- Closes a box of four D cells in a damp cistern and carries two contact strips. 10,000 a year.
- Datum: middle of the cell pattern, on the end faces of two screw bosses; z points outward. Cell axes: A (-15.2, 26.3), B (-15.2, -8.8), C (15.2, -26.3), D (15.2, 8.8).
- Bosses at (-32.3, 8.8) and (32.3, -8.8), for 3 x 12 screws with 8 mm washers.
- Box rim: 20.2 mm round the axes, ending at z -1.8. Foam 3 mm wide fills the gap.
- Box lugs at A (119 degrees) and C (299 degrees): 2 mm wide, 21.3 mm out, catching faces at z -16.
- Strips, 0.5 x 13 mm, inner faces at z 0, join A-B and C-D. Each has two 2.25 mm holes, 12 mm apart about its middle, and an 8.7 mm hole at A or C for a 10.5 mm spring.
- Each cell pushes with 8 N. A reversed cell at B or D must not touch its strip; caps are 9.5 mm wide, 1.5 mm high.

Four cells push with 32 N, and lobes A and C lie furthest, 21 mm, from the line between the two screws. A snap tab at each of these lobes holds it down without more screws.

The lid is moulded in ABS, tough enough for tabs that bend at each cell change. Each tab is 14 mm long and tapers from 15 to 8 mm. Its slot catches the lug by about 0.7 mm, with 0.1 mm of overtravel so that it clicks. The slot runs out through the rim, so the mould needs no slide there.

The plate is 2 mm thick. A field raised by 2 mm makes room for the strips, which lie on low beds. Studs through their holes are staked over, and hollow pegs centre the springs. At B and D two ribs stand 0.8 mm past the strip: a cap fits between them, while a flat end stops short.

The part in FreeCAD (millimetres):

```python
"""Lid."""

import math
import FreeCAD as App
import Part
from FreeCAD import Vector

DRAFT = 0.6
LEAN = math.tan(math.radians(DRAFT))
PLAY = 0.2
CELL_PITCH = 35
ROW_STEP = CELL_PITCH * math.cos(math.radians(30))
TOP_FRONT, LOW_FRONT = Vector(-ROW_STEP / 2, 0.75 * CELL_PITCH, 0), Vector(-ROW_STEP / 2, -0.25 * CELL_PITCH, 0)
TOP_REAR, LOW_REAR = LOW_FRONT * -1, TOP_FRONT * -1
CELLS = (TOP_FRONT, LOW_FRONT, LOW_REAR, TOP_REAR)
WAIST_REACH = 29
FLANGE_R = 20.2
SCREW_OUT = 17.1
SCREWS = [Vector(ROW_STEP / 2 + SCREW_OUT, -CELL_PITCH / 4, 0) * way for way in (-1, 1)]
LUG_X = 29.5
TAB_ANGLE = 119
TABS = ((TOP_FRONT, TAB_ANGLE), (LOW_REAR, TAB_ANGLE + 180))
LID_X, LID_THICK, SKIRT_R = 45.5, 2, 20.5
LID_R, SKIRT_DEPTH = 23, 5.2
FIELD_R, FIELD_HIGH = 18.5, 2
FIELD_TOP_R = (17.6, 16.3)
FIELD_SIDE, FIELD_TOP_SIDE = 12.6, 11.1
HOLLOW_R, HOLLOW_TOP_R = 16.8, 15.3
TAB_LENGTH, TAB_ROOT, TAB_TIP, TAB_SLOT = 14, 15, 8, 2.5
TAB_BLEND, TAB_CORNER = 3, 1.5
OVERTRAVEL = 0.1  # a thumb clicks each tab home, and it holds its lobe down against springs and gasket
SEAT_D = 9
SEAT_HIGH = 0.4
LID_SCREW_D = 3
WASHER_D = 8
STRIP = 0.5
CONTACT_WIDTH = 13
SPRING_OD = 10.5
SPRING_WIRE = 0.8
PEG_BORE, PEG_HIGH = 6.5, 2.5
PEG_D = SPRING_OD - 2 * SPRING_WIRE - 2 * PLAY
STUD_D = 2
STUD_PITCH = 12
STUD_HEAD_D = 3.7
STUD_HEAD = 0.9
BED_RIB, BED_LENGTH, BED_D = 1.2, 10, 7.5
GUARD_LENGTH, GUARD_PROUD = 8, 0.8

ORIGIN, X_DIR, Z_DIR = Vector(0, 0, 0), Vector(1, 0, 0), Vector(0, 0, 1)


def level(z):
    return Vector(0, 0, z)


def line(p, q):
    return Part.LineSegment(p, q).toShape()


def arc(p, middle, q):
    return Part.Arc(p, middle, q).toShape()


def right(way):
    """The unit vector square to the right of a direction in XY."""
    return Vector(way.y, -way.x, 0).normalize()


def rounded(corners):
    """A closed wire through the corners, each given with its radius."""
    stops = []
    for k, (point, radius) in enumerate(corners):
        if radius:
            u = (corners[k - 1][0] - point).normalize()
            v = (corners[(k + 1) % len(corners)][0] - point).normalize()
            half = u.getAngle(v) / 2
            reach = radius / math.tan(half)
            middle = point + (u + v).normalize() * (radius / math.sin(half) - radius)
            stops.append((point + u * reach, middle, point + v * reach))
        else:
            stops.append((point, None, point))
    edges = []
    for (start, middle, end), following in zip(stops, stops[1:] + stops[:1]):
        if middle is not None:
            edges.append(arc(start, middle, end))
        edges.append(line(end, following[0]))
    return Part.Wire(edges)


def span(u0, u1, v0, v1):
    """A rectangle by its edges."""
    return Part.makePolygon([Vector(u0, v0, 0), Vector(u1, v0, 0), Vector(u1, v1, 0), Vector(u0, v1, 0), Vector(u0, v0, 0)])


def lobes(radius, side=None, corner=0):
    """The outline round the four cells. Its upright sides are waisted, or flat at that distance from the cells' axes.
    The corners beside a flat can be rounded."""
    radii = radius if isinstance(radius, tuple) else (radius,) * 4
    sides, leave, arrive = [], [], []
    for k, (a, b) in enumerate(zip(CELLS, CELLS[1:] + CELLS[:1])):
        along = (b - a).normalize()
        out = right(along)
        ra, rb = radii[k], radii[(k + 1) % 4]
        if side and k % 2 == 0:
            off = side + corner
            hub_a = a + out * off + along * math.sqrt((ra + corner) ** 2 - off**2)
            hub_b = b + out * off - along * math.sqrt((rb + corner) ** 2 - off**2)
            p, q = hub_a - out * corner, hub_b - out * corner
            edges = [line(p, q)]
            if corner:
                start, end = a + (hub_a - a).normalize() * ra, b + (hub_b - b).normalize() * rb
                first = arc(start, hub_a + (start + p - hub_a * 2).normalize() * corner, p)
                last = arc(q, hub_b + (end + q - hub_b * 2).normalize() * corner, end)
                edges = [first] + edges + [last]
                p, q = start, end
        else:
            waist = WAIST_REACH - (ra + rb) / 2
            run = CELL_PITCH / 2 + (ra - rb) * WAIST_REACH / CELL_PITCH
            hub = a + along * run + out * math.sqrt((ra + waist) ** 2 - run**2)
            p, q = hub + (a - hub).normalize() * waist, hub + (b - hub).normalize() * waist
            edges = [arc(p, hub - out * waist, q)]
        sides.append(edges)
        leave.append(p)
        arrive.append(q)
    edges = []
    for k in range(4):
        following = (k + 1) % 4
        crown = right(leave[following] - arrive[k])
        edges += sides[k]
        edges.append(arc(arrive[k], CELLS[following] + crown * radii[following], leave[following]))
    return Part.Wire(edges)


def flange(radius):
    return lobes(radius, side=radius)


def stud_places(a, b):
    return [(a + b) * 0.5 + (b - a).normalize() * (way * STUD_PITCH / 2) for way in (-1, 1)]


def stud(staked, grip=STRIP):
    """A stud that holds a contact strip: as moulded, or with its head staked over."""
    if staked:
        shank = Part.makeCylinder(STUD_D / 2, grip)
        return shank.fuse(Part.makeCylinder(STUD_HEAD_D / 2, STUD_HEAD, level(grip)))
    high = grip + STUD_HEAD * (STUD_HEAD_D / STUD_D) ** 2
    return Part.makeCone(STUD_D / 2 + high * LEAN / 2, STUD_D / 2 - high * LEAN / 2, high)


def peg():
    """The hollow peg that locates a contact and guides its spring, with play."""
    part = Part.makeCylinder(PEG_D / 2, PEG_HIGH)
    part = part.makeChamfer(0.4, [max(part.Edges, key=lambda e: e.CenterOfMass.z)])
    return part.cut(Part.makeCone(PEG_BORE / 2, PEG_BORE / 2 + 0.05, PEG_HIGH))


def guards(high):
    """Two ribs beside a plus contact. A cell's cap reaches between them; the flat end of a reversed cell stops on them, clear of the strip."""
    x, z = GUARD_LENGTH / 2, BED_RIB / 2
    inset = high * math.tan(math.radians(1))
    rib = Part.makeWedge(-x, 0, -z, -z + inset, -x + inset, x, high, z, z - inset, x - inset)
    rib = rib.rotated(ORIGIN, X_DIR, 90)
    out = (CONTACT_WIDTH + 2 * PLAY + BED_RIB) / 2
    return Part.makeCompound([rib.translated(Vector(0, way * out, 0)) for way in (-1, 1)])


def hung(shape, at, z):
    """The shape turned upside down, with its foot at that place and height."""
    return shape.rotated(ORIGIN, X_DIR, 180).translated(at + level(z))


def lid_slot(cell, angle):
    """The slot through a tab and the lid's rim, in which the box's lug catches."""
    ends = ((LUG_X - LID_X - OVERTRAVEL, TAB_SLOT / 2), (LID_THICK + 1, TAB_SLOT / 2 + 0.2))
    slot = Part.makeLoft([span(FLANGE_R, LID_R + 1, -half, half).translated(level(z)) for z, half in ends], True)
    return slot.rotated(ORIGIN, Z_DIR, angle).translated(cell)


def lid_tab(cell, angle):
    """A tapered snap tab with round corners, blended into the skirt."""
    root, tip = -SKIRT_DEPTH, -SKIRT_DEPTH - TAB_LENGTH
    section = [(SKIRT_R, root), (SKIRT_R + 0.15, tip + 1), (SKIRT_R + 0.6, tip), (LID_R - 1.2, tip), (LID_R, root), (SKIRT_R, root)]
    wall = Part.Face(Part.makePolygon([Vector(r, 0, z) for r, z in section]))
    wall = wall.rotated(ORIGIN, Z_DIR, -60).revolve(ORIGIN, Z_DIR, 120)
    shape = rounded([
        (Vector(0, -TAB_ROOT, 0), 0),
        (Vector(0, -TAB_ROOT, root), 0),
        (Vector(0, -TAB_ROOT / 2, root), TAB_BLEND),
        (Vector(0, -TAB_TIP / 2, tip), TAB_CORNER),
        (Vector(0, TAB_TIP / 2, tip), TAB_CORNER),
        (Vector(0, TAB_ROOT / 2, root), TAB_BLEND),
        (Vector(0, TAB_ROOT, root), 0),
        (Vector(0, TAB_ROOT, 0), 0),
    ])
    tab = wall.common(Part.Face(shape).extrude(Vector(LID_R + 1, 0, 0)))
    return tab.rotated(ORIGIN, Z_DIR, angle).translated(cell)


def lid_room():
    """The inside of the lid's skirt and of its raised field."""
    skirt = Part.makeLoft([flange(SKIRT_R - (z + SKIRT_DEPTH) * LEAN).translated(level(z)) for z in (-SKIRT_DEPTH, 0)], True)
    hollow = Part.makeLoft([lobes(HOLLOW_R), lobes(HOLLOW_TOP_R).translated(level(FIELD_HIGH))], True)
    return skirt.fuse(hollow)


def top_edges(shape):
    return max(shape.Faces, key=lambda f: f.CenterOfMass.z).Edges


staked = True

upper, lower = FIELD_TOP_R
lid = Part.makeLoft([flange(LID_R - (z + SKIRT_DEPTH) * LEAN).translated(level(z)) for z in (-SKIRT_DEPTH, LID_THICK)], True)
lid = lid.makeFillet(1, top_edges(lid))

# The raised field, cut back flat beside each screw
field = Part.makeLoft([
    lobes(FIELD_R, FIELD_SIDE, 1.5).translated(level(LID_THICK)),
    lobes((upper, lower, lower, upper), FIELD_TOP_SIDE, 2).translated(level(LID_THICK + FIELD_HIGH)),
], True)
lid = lid.fuse(field)
lid = lid.makeFillet(0.6, top_edges(lid))
floor = [f for f in lid.Faces if isinstance(f.Surface, Part.Plane) and abs(f.CenterOfMass.z - LID_THICK) < 1e-4][0]
foot = min(floor.Wires, key=lambda w: w.BoundBox.DiagonalLength)
lid = lid.makeFillet(1, foot.Edges)

for screw in SCREWS:
    lid = lid.fuse(Part.makeCone(SEAT_D / 2 - 0.1, WASHER_D / 2, SEAT_HIGH, screw + level(LID_THICK)))
lid = lid.cut(lid_room())
for cell, angle in TABS:
    lid = lid.fuse(lid_tab(cell, angle))
    lid = lid.cut(lid_slot(cell, angle))
for screw in SCREWS:
    lid = lid.cut(Part.makeCylinder(LID_SCREW_D / 2 + PLAY, LID_THICK + SEAT_HIGH + 2, screw + level(-1)))

# Beds, studs, pegs and guards for two bridge contacts
places = stud_places(TOP_FRONT, LOW_FRONT) + stud_places(LOW_REAR, TOP_REAR)
seat = FIELD_HIGH - STRIP
fittings = []
for cells, bed, bore in (((TOP_FRONT, LOW_REAR), SPRING_OD - SPRING_WIRE, PEG_BORE), ((LOW_FRONT, TOP_REAR), BED_D, BED_D - 2 * BED_RIB)):
    for cell in cells:
        ring = Part.makeCone(bed / 2, bed / 2 + 0.05, seat, cell + level(STRIP))
        fittings.append(ring.cut(Part.makeCone(bore / 2, bore / 2 - 0.05, seat, cell + level(STRIP))))
grow = seat * math.tan(math.radians(1))
for at in places:
    fittings.append(Part.makeCone(STUD_D / 2, STUD_D / 2 + 0.05, seat, at + level(STRIP)))
    x, y = BED_LENGTH / 2, BED_RIB / 2
    rib = Part.makeLoft([
        span(-x, x, -y, y),
        span(-x - grow, x + grow, -y - grow, y + grow).translated(level(seat)),
    ], True)
    fittings.append(rib.translated(at + level(STRIP)))
spring_peg, bridge_stud = peg(), stud(staked)
for at in (TOP_FRONT, LOW_REAR):
    fittings.append(hung(spring_peg, at, STRIP))
for at in places:
    fittings.append(hung(bridge_stud, at, STRIP))
guard_pair = guards(FIELD_HIGH + GUARD_PROUD).rotated(ORIGIN, Z_DIR, 90)
for at in (LOW_FRONT, TOP_REAR):
    fittings += hung(guard_pair, at, FIELD_HIGH).Solids

result = lid.multiFuse(fittings).removeSplitter()
Part.show(result)
```
